Under each lane of a seedling platform, two rubber belts run round a pair of long aluminium rollers and pull them together with about 150 N per lane. The rollers would bow, so each lane needs a stay between them, 600 a year.

The rollers are 40 mm in diameter with their axes 250 mm apart, 21.5 mm below the underside of the lane's 3 mm plastic floor. The belts leave a free strip 60 mm wide between them along the middle of the lane. The rollers turn a little at each feed step, and wet soil falls through. The stay hangs from the floor, which can be reached only from above. It must not need grease.

The stay rubs on both rollers, so it is made of acetal, which slides dry on aluminium and doesn't swell in water. It is laser cut from 10 mm sheet and stands on edge under the floor.

The rollers' faces are 250 - 40 = 210 mm apart. The stay is 209.5 mm long, so the rollers turn freely until the belts pull them in by half a millimetre. It is 32 mm high, which reaches 10.5 mm below the axes; contact therefore falls on its straight ends and not on a corner. The rollers touch it along lines 10 mm long, so the 150 N press with 15 N per millimetre, and the ends will bed in a little. At 10 mm thick it fits easily between the belts.

Two 3.8 mm pilot holes, 100 mm apart, are drilled 12 mm deep into the upper edge. Tapping screws, 4.8 x 13 mm, reach 10 mm into them through the floor.

CAD program (CadQuery, mm):

```python
"""Roller stay. X runs along the lane, Y up from the top of its 3 mm floor, and Z through the stay's thickness. STAY_HOLES gives places along the lane and their distance from its middle."""

import cadquery as cq


def grid(xs, ys):
    return [(x, y) for x in xs for y in ys]


TAPPING_PILOT = 3.8
LANE_T = 3
ROLLER_U = (125, 375)
ROLLER_D = 40
STAY_T, STAY_HOLES = 10, grid((200, 300), [20])  # a stay under each lane keeps the rollers apart against the belts' pull


def blind_hole(diameter, y0, y1):
    """A hole down along Y that ends in the drill's point beyond y1."""
    tip = y1 - 0.3 * diameter
    return (
        cq.Workplane("XY")
        .polyline([(0, y0), (diameter / 2, y0), (diameter / 2, y1), (0, tip)])
        .close()
        .revolve(360, (0, 0, 0), (0, 1, 0))
    )


stay = (
    cq.Workplane("XY")
    .center(sum(ROLLER_U) / 2, -LANE_T - 16)
    .rect(ROLLER_U[1] - ROLLER_U[0] - ROLLER_D - 0.5, 32)
    .extrude(STAY_T)
    .edges("|Z")
    .fillet(3)
)

drill = blind_hole(TAPPING_PILOT, -LANE_T, -LANE_T - 12)
for u, _ in STAY_HOLES:
    stay = stay.cut(drill.translate((u, 0, STAY_T / 2)))

result = stay
```
